- Inside a robot arm's joint drive, this piece holds rotor bearings, brake and circuit board. 360 a year.
- Datum: a shoulder in the aluminium housing; distances run toward the end cap, mm.
- The housing's bore is 46 from 0 to 2.6. The cap's end stands at 3.7; its bore is 43.
- Two ball bearings, 5 × 8 × 2.5, side by side from 0.2 to 5.2.
- Brake: 30 across, 10.1 bore, back face at 5.0; it reacts 0.12 N m.
- The motor's winding, 41 across, reaches 2.4.
- Board, 40 across: face at 6.0, two M2 at radius 17.2.
- Square to the line of those screws, a flat cable, 8 wide, passes outside the board on one side, and on into a channel in the housing's bore. On the other, motor and brake leads pass at radii from 14 to 20.
- The rotor turns at up to 6,000 rpm, close inside its stator; the drive runs warm.

The rotor's air gap depends on how true the bearings run to the housing. So the pocket for the brake and the slots are cut first, from 6061 bar; the rim and the bearing seat are then finish-turned in one chucking. Aluminium expands with the housing, so the press fit holds when warm.

The rim is 46.08 mm across, a firm press in the 46 bore, and stops on the shoulder. It ends 0.1 mm short of the cap, which keeps it from creeping out.

The plate is 3 mm thick but only 0.7 behind the brake, which is bonded into a 30.06 mm pocket. That buys axial room. The bearings sit in a 10 mm boss that passes through the brake's bore, with a 7 mm lip behind them.

Inside the rim, a recess of 41.6 mm clears the winding by 0.3 each way. Two posts, 0.3 high, hold the board off the plate. Two slots, 10 mm wide, let cable and leads past. The cable's slot cuts through the rim, and must face the housing's channel when the cover is pressed in.

The model, in CadQuery:

```python
"""Motor cover. Carries the rotor's two bearings, the brake and the board. Its rim is pressed in as far as the shoulder, and the cap keeps it there. The brief's datum, the shoulder, lies at z = 10.2, and z runs away from the cap."""

import cadquery as cq

DRIVE_D = 50
COVER_SEAT = 46
CAP_L = 6.5
BOARD_D = 40
BOARD_Z = 4.2
BOARD_SCREW_R = 17.2
COVER_Z = 4.5
COVER_TOP = 7.5
COVER_END = 10.2
COVER_BOSS = 10
ROTOR_BEARING_D = 8
ROTOR_BEARING_Z = 5
ROTOR_BEARING_W = 2.5
BRAKE_D = 30
BRAKE_Z = 5.2
WINDING_D = 41
TIGHT = 0.08
RING_PRESS = 0.01
GLUE = 0.06


def top(z):
    return cq.Workplane("XY").workplane(offset=z)


def half_section(*points):
    """Half the section of a turned piece, from (diameter, z)."""
    return cq.Workplane("XZ").polyline([(d / 2, z) for d, z in points]).close()


CAP_BORE = BOARD_D + 3
BOARD_SCREWS = [(0, BOARD_SCREW_R), (0, -BOARD_SCREW_R)]
COVER_LIP_D, ROTOR_BEARING_END = ROTOR_BEARING_D - 1, ROTOR_BEARING_Z + 2 * ROTOR_BEARING_W
COVER_WAYS = [(BOARD_D / 2 - 0.8, DRIVE_D / 2), (-WINDING_D / 2, 2 - BRAKE_D / 2)]  # for the flat cable, and for the leads of winding, Hall sensors and brake
WAY_W, WAY_R = 10, 1.6


def cover_way(x0, x1):
    return cq.Workplane("XY").center((x0 + x1) / 2, 0).rect(x1 - x0, WAY_W).extrude(COVER_END).edges("|Z").fillet(WAY_R)


seat, back = COVER_SEAT + TIGHT, CAP_L + 0.1
cover = half_section(
    (COVER_LIP_D, COVER_Z), (CAP_BORE - 0.4, COVER_Z), (CAP_BORE - 0.4, back), (seat, back), (seat, COVER_END - 0.4), (seat - 0.5, COVER_END), (WINDING_D + 0.6, COVER_END),
    (WINDING_D + 0.6, COVER_TOP), (BRAKE_D + GLUE, COVER_TOP), (BRAKE_D + GLUE, BRAKE_Z), (COVER_BOSS, BRAKE_Z), (COVER_BOSS, COVER_END), (ROTOR_BEARING_D + 0.4, COVER_END),
    (ROTOR_BEARING_D - RING_PRESS, ROTOR_BEARING_END), (ROTOR_BEARING_D - RING_PRESS, ROTOR_BEARING_Z), (COVER_LIP_D, ROTOR_BEARING_Z),
).revolve(360, (0, 0, 0), (0, 1, 0))
cover = cover.union(top(BOARD_Z).pushPoints(BOARD_SCREWS).circle(5 / 2).extrude(COVER_Z - BOARD_Z))
cover = cover.cut(top(0).pushPoints(BOARD_SCREWS).circle(2 / 2).extrude(COVER_TOP))
for way in COVER_WAYS:
    cover = cover.cut(cover_way(*way))

result = cover
```
